A light indoor robot needs wheel centres that push onto its gearmotor shafts by hand and carry rubber tyres. Distances are from the body's side, along the axle.

- Shaft: 5.4 mm, with two flats 3.7 mm apart, ending at 7.5 mm.
- Tyre: hollow, 26 mm wide, its middle at 18 mm. Its two beads are 2.2 mm wide with a 47.2 mm bore, start 1.4 mm inside the tyre's sides, and must neither slip nor climb off. Outside the beads the tyre opens to 52.1 mm.
- Screw heads stand out to 2.4 mm, about 22 mm from the axle.
- Each wheel carries 4 N, with 3 N sideways at a radius of 32.5 mm, and up to 0.15 N m if it jams.
- The wheel must stay on without a screw, and its outer face is in view.

Yearly need: 8,000, which justifies a dedicated tool.

I mould the rim in ABS. The tyre seats lie between flanges and ridges, so two slides form the outside, while cavity and core part along the axle.

Each seat is 49.2 mm across, which stretches the bead by 4 %. A 52 mm flange holds it outside and a 0.8 mm ridge inside. The barrel starts 5 mm from the body, clear of the screw heads.

The hub stops 0.5 mm from the body and takes 7 mm of shaft. Two crush ribs stand 0.1 mm into the flats and grip without a screw. Their tips are 3.5 mm apart. The socket round them is 5.5 mm across, with its flats 3.8 mm apart, so it clears the shaft by 0.1 mm. One of exactly the shaft's size, moulded 0.05 mm small, would bind on the whole shaft and might not go on by hand.

Five spokes join hub and barrel. They are cored from behind to side walls of about 1.4 mm, with 1 degree of draft, to keep the visible face from sinking. The pockets' ceiling follows the face about 1.5 mm beneath it, and 1.8 mm at the dish's brim. A plain arch would leave 3 mm at the brim, twice as much as along the spokes, and the face could sink there. Beyond the socket the hub is cored too, under a 2 mm cap, and the dished centre stays closed. The hub's wall, up to 2.9 mm thick, can leave a faint ring in the dish's floor. The ribs between the pockets, 1.4 mm thick under a 1.5 mm face, can leave faint lines across the brim. I therefore have the tool grained over the spokes' whole outer face, dish included, to hide both.

CAD program (CadQuery, mm):

```python
"""Rim. z = 0 is the hub's end, 0.5 mm from the body's side, and +Z points away from the body."""

import math
import cadquery as cq

TYRE_W = 26
TRACK = 144
SHEET = 1.5
BOX_W = 108
SHAFT_D = 5.4
SHAFT_FLATS = 3.7
SHAFT_OUT = 9
MOTOR_FACE_X = BOX_W / 2 - SHEET
RIM_D = 52
RIM_SEAT_D = 49.2
RIM_BORE_D = 45.6
RIM_MOUTH_D = 46.4
RIM_LIP_D = 47.4
LIP_BLEND = 1
RIM_FLANGE = 1.4
RIM_RIDGE = 0.8  # keeps each bead against its flange
HUB_GAP = 0.5  # to the body's side
HUB_X = BOX_W / 2 + HUB_GAP
RIM_MID = TRACK / 2 - HUB_X
RIM_IN = RIM_MID - TYRE_W / 2
RIM_OUT = RIM_MID + TYRE_W / 2
HUB_D = 8.2
HUB_CORE_D = 3.5
HUB_CAP = 2
SOCKET_DEPTH = MOTOR_FACE_X + SHAFT_OUT - HUB_X
SHAFT_PLAY = 0.1  # the socket is this much wider than the shaft
CRUSH = 0.1  # each rib in the socket stands this far into the shaft's flat
CRUSH_RIB_R = 0.3
CRUSH_RIB_L = 4
SPOKES = 5
SPOKE_BACK = RIM_OUT - 8
SPOKE_T = 1.5  # the face over the pockets
SPOKE_WALL = 1.4
SPOKE_TIP_W = 5
SPOKE_TIP_SINK = 2
SPOKE_VALLEY = 10
SPOKE_FILLET = 4
SPOKE_EDGE = 1
DISH_D = 16
DISH_FLOOR_D = 11
DISH_DEPTH = 2.5
DISH_BLEND = 1.2
RIB_T = 1.2
ROOT_R = 0.5
POCKET_R = 1
DRAFT = 1
BEAD_W = 2.2


def both_sides(half):
    """A closed outline from its half at y > 0."""
    return [*half, *[(x, -y) for x, y in reversed(half)]]


def turned(x, y, angle):
    a = math.radians(angle)
    return (x * math.cos(a) - y * math.sin(a), x * math.sin(a) + y * math.cos(a))


def outline(points):
    return cq.Sketch().polygon([*points, points[0]])


def fillet_near(sketch, radius, *spots):
    for x, y in spots:
        sketch = sketch.reset().vertices(cq.selectors.NearestToPointSelector((x, y, 0))).fillet(radius)
    return sketch.reset()


def spoke_face():
    """The spokes' outer face as (r, z): the floor of the dish, its brim, and the tips inside the barrel."""
    brim = RIM_OUT - 0.2
    return [(0, brim - DISH_DEPTH), (DISH_FLOOR_D / 2, brim - DISH_DEPTH), (DISH_D / 2, brim), (RIM_BORE_D / 2 + 0.6, brim - SPOKE_TIP_SINK)]


def off_axis(edge):
    return math.hypot(edge.Center().x, edge.Center().y)


def back_plane():
    return cq.Workplane("XY", origin=(0, 0, SPOKE_BACK))


flange, seat, bore, hub = RIM_D / 2, RIM_SEAT_D / 2, RIM_BORE_D / 2, HUB_D / 2 + 0.3
tip = spoke_face()[-1][0]
dish, brim, end = [(r, z - SPOKE_T) for r, z in spoke_face()[1:]]
ceiling = [(hub - 0.5, dish[1]), dish, *[(brim[0] + k * (end[0] - brim[0]), brim[1] + k * (end[1] - brim[1])) for k in (0.08, 0.2, 0.5, 1)]]  # follows the face
bead = TYRE_W / 2 - RIM_FLANGE
ridge = bead - BEAD_W - 0.1
outside = both_sides([(flange, TYRE_W / 2), (flange, bead + 0.1), (seat, bead), (seat, ridge), (seat + RIM_RIDGE, ridge - 0.1), (seat + RIM_RIDGE, ridge - 1), (seat, ridge - 1.2)])
inside = [(RIM_MOUTH_D / 2 + 0.4, RIM_IN), (RIM_MOUTH_D / 2, RIM_IN + 0.4), (bore, SPOKE_BACK), (bore + 0.15, RIM_OUT - 1.4), (RIM_LIP_D / 2, RIM_OUT)]
depth = RIM_OUT - SPOKE_BACK

points = []
for k in range(SPOKES):
    turn = 360 * k / SPOKES
    points += [turned(tip + 1, -SPOKE_TIP_W / 2, turn), turned(tip + 1, SPOKE_TIP_W / 2, turn), turned(SPOKE_VALLEY, 0, turn + 180 / SPOKES)]
valleys = points[2::3]
star = fillet_near(outline(points), SPOKE_FILLET, *valleys)

# its top is the visible face, which the tool grains
web = outline([(0, SPOKE_BACK), (tip, SPOKE_BACK), *spoke_face()[::-1]])
web = fillet_near(web, DISH_BLEND, *spoke_face()[1:3])
rim = (
    back_plane()
    .placeSketch(star)
    .extrude(depth, taper=2 * DRAFT)
    .intersect(cq.Workplane("XZ").placeSketch(web).revolve(360, (0, 0), (0, 1)))
)
slope = max(rim.faces("%CONE").vals(), key=lambda f: f.Area())
spoke_edges = [e for e in slope.Edges() if e.geomType() != "LINE" and DISH_D / 2 + 1 < off_axis(e) < tip - 1]
rim = rim.newObject(spoke_edges).fillet(SPOKE_EDGE)

# each spoke is cored from behind
apex = RIB_T / 2 / math.sin(math.pi / SPOKES)
rib_ends = [turned(RIM_D, 0, way * 180 / SPOKES) for way in (-1, 1)]
wedge = (  # ribs run from the hub to the valleys
    back_plane()
    .polyline([(apex, 0), *[(apex + x, y) for x, y in rib_ends]])
    .close()
    .extrude(depth)
)
core = (
    back_plane()
    .placeSketch(star)
    .extrude(depth)
    .faces("<Z")
    .wires()
    .toPending()
    .offset2D(-SPOKE_WALL)
    .extrude(depth, combine=False)
    .intersect(back_plane().circle(bore - 0.1).circle(hub).extrude(depth))
    .intersect(wedge)
)
under_face = (
    cq.Workplane(cq.Plane((0, 0, 0), (-1, 0, 0), (0, 1, 0)))
    .spline(ceiling)
    .lineTo(tip, SPOKE_BACK)
    .lineTo(ceiling[0][0], SPOKE_BACK)
    .close()
    .revolve(360, (0, 0), (0, 1))
)
pocket = (
    core.faces("<Z")
    .wires()
    .toPending()
    .offset2D(-POCKET_R)
    .offset2D(POCKET_R)
    .extrude(depth, combine=False, taper=DRAFT)
    .intersect(under_face)
)
pocket = pocket.edges().filter(lambda e: e.BoundingBox().zmin > SPOKE_BACK + 1).fillet(ROOT_R)
for k in range(SPOKES):
    rim = rim.cut(pocket.rotate((0, 0, 0), (0, 0, 1), 360 * k / SPOKES))

barrel = outline([*[(r, RIM_MID + z) for r, z in outside][::-1], *inside[::-1]])
barrel = fillet_near(barrel, 0.6, (flange, RIM_OUT))
barrel = fillet_near(barrel, LIP_BLEND, *inside[-2:])
barrel = fillet_near(barrel, ROOT_R, *[(r, RIM_MID + z) for r, z in outside if r == seat])
rim = rim.union(cq.Workplane("XZ").placeSketch(barrel).revolve(360, (0, 0), (0, 1)))
rim = rim.union(
    cq.Workplane("XZ")
    .polyline([(0, 0), (HUB_D / 2 - 0.4, 0), (HUB_D / 2, 0.4), (hub, SPOKE_BACK), (0, SPOKE_BACK)])
    .close()
    .revolve(360, (0, 0), (0, 1))
)

# for the TT gearmotor's 5.4 mm shaft with two flats
socket = (
    cq.Workplane("XY")
    .circle((SHAFT_D + SHAFT_PLAY) / 2)
    .extrude(SOCKET_DEPTH)
    .intersect(cq.Workplane("XY").rect(SHAFT_FLATS + SHAFT_PLAY, 2 * SHAFT_D).extrude(SOCKET_DEPTH))
)
rim = rim.cut(socket)
rim = rim.newObject(rim.faces("<Z").val().innerWires()[0].Edges()).chamfer(0.4)

rib_end = SOCKET_DEPTH - CRUSH_RIB_L
crush_rib = (
    cq.Workplane("XZ")
    .polyline([
        (0, rib_end - 1),
        (CRUSH_RIB_R / 3, rib_end - 1),  # lead-in, which starts inside the socket's wall
        (CRUSH_RIB_R, rib_end),
        (CRUSH_RIB_R, SOCKET_DEPTH),
        (0, SOCKET_DEPTH),
    ])
    .close()
    .revolve(360, (0, 0), (0, 1))
)
for side in (-1, 1):
    rim = rim.union(crush_rib.translate((side * (SHAFT_FLATS / 2 + CRUSH_RIB_R - CRUSH), 0, 0)))

hub_core = cq.Solid.makeCone(
    HUB_CORE_D / 2,
    HUB_CORE_D / 2 - 0.2,
    spoke_face()[0][1] - HUB_CAP - SOCKET_DEPTH,
    pnt=cq.Vector(0, 0, SOCKET_DEPTH),
)
rim = rim.cut(cq.Workplane(obj=hub_core))

result = rim
```
